This piece links an air piston to two gripper jaws and spreads or closes them as it slides 5 mm. Distances are from the piston end of its rod, jaws closed.

- Piston: 5 mm socket, 3 mm deep, clamped by an M3 screw that enters the rod by 3.8 mm.
- Rod guide: 5 mm bush from 12 to 14.5, with an O-ring 5 × 1.5 behind it.
- Front guide: 12 mm bore from 14.5 to 27, where the jaws' feet begin. Air and grease must pass along it. From 23 to 27 it has a keyway for each hook, 3.6 mm wide from the centre plane and reaching 10.2 mm from the axis, one to each side.
- Jaws: one each side of the centre plane, with slots 3 mm wide and 3.6 mm deep, slanted 47.7° from the axis in opposite directions. Their centre lines cross at 24.2.
- Assembly: seated on the front guide's floor, it may stand at most 0.9 mm above the jaws' feet.
- Loads: 145 N pull, 161 N push; 139 N sideways from one jaw. Play 0.02 mm per fit.
- 800 a year.

Rod, collar and hooks are one piece, so no joint adds play between rod and hooks. It is turned from 16MnCr5 bar, milled from both sides, case-hardened and ground, with the rod hard chromed for its seal.

The 4.98 mm rod and the 11.98 mm collar, 4 mm long, take the side load. Two flats, 7 mm apart, let air and grease past the collar. From collar to tips the hooks rise 9.2 mm, so the seated piece stands 13.2 mm high, 0.7 mm above the jaws' feet.

Each hook is 2.98 mm wide on its ground flanks and 2.8 mm at the neck. The pull puts 98 N on each flank; at a lever of 9.7 mm and a modulus of 4.25 mm³ that is 225 MPa. One jaw's 139 N gives about 470 MPa, before the notch effect. So the roots have a 1.3 mm radius, and a 0.5 mm slit runs into the collar to keep the crossing from acting as a notch.

The model, in CadQuery:

```python
"""Wedge. Rod, guide collar and two crossed hooks in one; each hook keeps to its own jaw's side of the seam."""

from math import atan, cos, degrees, radians, sin, tan
import cadquery as cq

JAW_STROKE = 5.5
PISTON_STROKE = 5
RATIO = JAW_STROKE / PISTON_STROKE
RAMP = degrees(atan(RATIO))  # of hooks and slots, from the piston's axis
EDGE = 0.3  # chamfer on edges and lead-ins
PLAY = 0.02  # in all, across each ground fit; the pair of jaws and the wedge's collar are ground to suit their body
CLEAR = 0.1  # where faces pass without bearing
DRILL_POINT = 140
PITCH = {2: 0.4, 3: 0.5, 4: 0.7, 5: 0.8}  # ISO metric coarse
ROOM_D = 12
BUSH_BORE = 5
RAMP_W = 3
ROD_D, ROD_L = BUSH_BORE - PLAY, 17.5
ROD_TIP_D, ROD_LEAD = 4.5, 0.8
RELIEF_D, RELIEF_W = 4.6, 1.1  # run-out for the grinding wheel
COLLAR_D, COLLAR_L = ROOM_D - PLAY, 4  # with the jaws open it is 0.5 short of them
WEDGE_W, WEDGE_T = 18, 7  # the flats let air and grease past the collar
HOOK_FROM = ROD_L + COLLAR_L
NECK_H, HOOK_H = 2.7, 6.5  # from the collar to where the hooks' centre lines cross, and on to their tips
CROSS_AT = HOOK_FROM + NECK_H
WEDGE_L = CROSS_AT + HOOK_H
HOOK_W, NECK_W = RAMP_W - PLAY, RAMP_W - 2 * CLEAR
NECK_TO, FLANK_FROM = 2.7, 3.2  # along a hook from the crossing; only the flanks beyond are ground
HOOK_R, HOOK_DIP = 1.3, 0.8  # radius at a hook's root, and the step in the collar that keeps it clear of the jaw
SLIT_W, SLIT_AT = 0.5, HOOK_FROM - HOOK_DIP - 0.5  # parts the hooks where they cross, so that each bends from its own rounded root
SCREW_M = 3
ROD_THREAD, ROD_DRILLED, ROD_MOUTH = 4.5, 6, 0.1
ON_BASE = (True, True, False)


def core(size):
    """Tap drill of a metric thread."""
    return round(size - PITCH[size], 1)


def point(d):
    """Height of a drill's point."""
    return d / 2 / tan(radians(DRILL_POINT / 2))


def turned(profile):
    """A solid of revolution round the piston's axis, from its (radius, z) corners."""
    return cq.Workplane("XZ").polyline(profile).close().revolve(360, (0, 0), (0, 1))


def on_ramp(x0, z0, offset, z):
    """The point at z that lies so far to the right of a line at the ramp angle through (x0, z0)."""
    return x0 + RATIO * (z - z0) + offset / cos(radians(RAMP)), z


def on_hook(offset, z):
    return on_ramp(0, CROSS_AT, offset, z)


def hook_flank(side, stock=0):
    """Corners (x, z) of a hook's pushing (-1) or pulling (1) flank from its root to the tip, with so much stock where it is ground."""
    neck, flank = NECK_W / 2, HOOK_W / 2 + stock
    step = [(neck, NECK_TO), (flank, NECK_TO + (FLANK_FROM - NECK_TO) * (flank - neck) / (HOOK_W / 2 - neck))]
    step = [on_hook(side * half, CROSS_AT + along * cos(radians(RAMP)) - side * half * sin(radians(RAMP))) for half, along in step]
    return [on_hook(side * neck, HOOK_FROM - HOOK_DIP if side > 0 else HOOK_FROM), *step, on_hook(side * flank, WEDGE_L)]


# Rod, with a lead-in for its seal, and collar with two flats
wedge = turned([
    (0, 0),
    (ROD_TIP_D / 2, 0),
    (ROD_D / 2, ROD_LEAD),
    (ROD_D / 2, ROD_L - RELIEF_W),
    (RELIEF_D / 2, ROD_L - RELIEF_W),
    (RELIEF_D / 2, ROD_L),
    (COLLAR_D / 2 - EDGE, ROD_L),
    (COLLAR_D / 2, ROD_L + EDGE),
    (COLLAR_D / 2, CROSS_AT),
    (0, CROSS_AT),
])
wedge = wedge.intersect(cq.Workplane("XY").box(WEDGE_W, WEDGE_T, WEDGE_L, centered=ON_BASE))

# The block for the hooks, with a lead-in
block = (
    cq.Workplane("XY", origin=(0, 0, CROSS_AT))
    .box(WEDGE_W, WEDGE_T, WEDGE_L - CROSS_AT, centered=ON_BASE)
    .faces(">Z").edges("|X").chamfer(EDGE)
)
wedge = wedge.union(block)

# Each side is cut down to just past the centre plane, all but its hook and the collar
for side in (1, -1):
    root, *flank = hook_flank(side)
    waste = (
        cq.Workplane("XZ", origin=(0, -SLIT_W / 2, 0))
        .polyline([(side * WEDGE_W, root[1]), (side * WEDGE_W, WEDGE_L), *flank[::-1], root])
        .close()
        .extrude(-WEDGE_T)
        .edges(cq.selectors.NearestToPointSelector((root[0], (WEDGE_T - SLIT_W) / 2, root[1])))
        .fillet(HOOK_R)
    )
    wedge = wedge.cut(waste).cut(waste.rotate((0, 0, 0), (0, 0, 1), 180))

# Slit between the hooks
wedge = wedge.cut(
    cq.Workplane("XY", origin=(0, 0, SLIT_AT)).box(WEDGE_W, SLIT_W, WEDGE_L - SLIT_AT, centered=ON_BASE)
)

# Thread for the piston screw, at its major diameter, with a chamfered mouth
drill_d = core(SCREW_M)
wedge = wedge.cut(turned([
    (0, 0),
    (SCREW_M / 2 + ROD_MOUTH, 0),
    (SCREW_M / 2, ROD_MOUTH),
    (SCREW_M / 2, ROD_THREAD),
    (drill_d / 2, ROD_THREAD),
    (drill_d / 2, ROD_DRILLED),
    (0, ROD_DRILLED + point(drill_d)),
]))

result = wedge
```
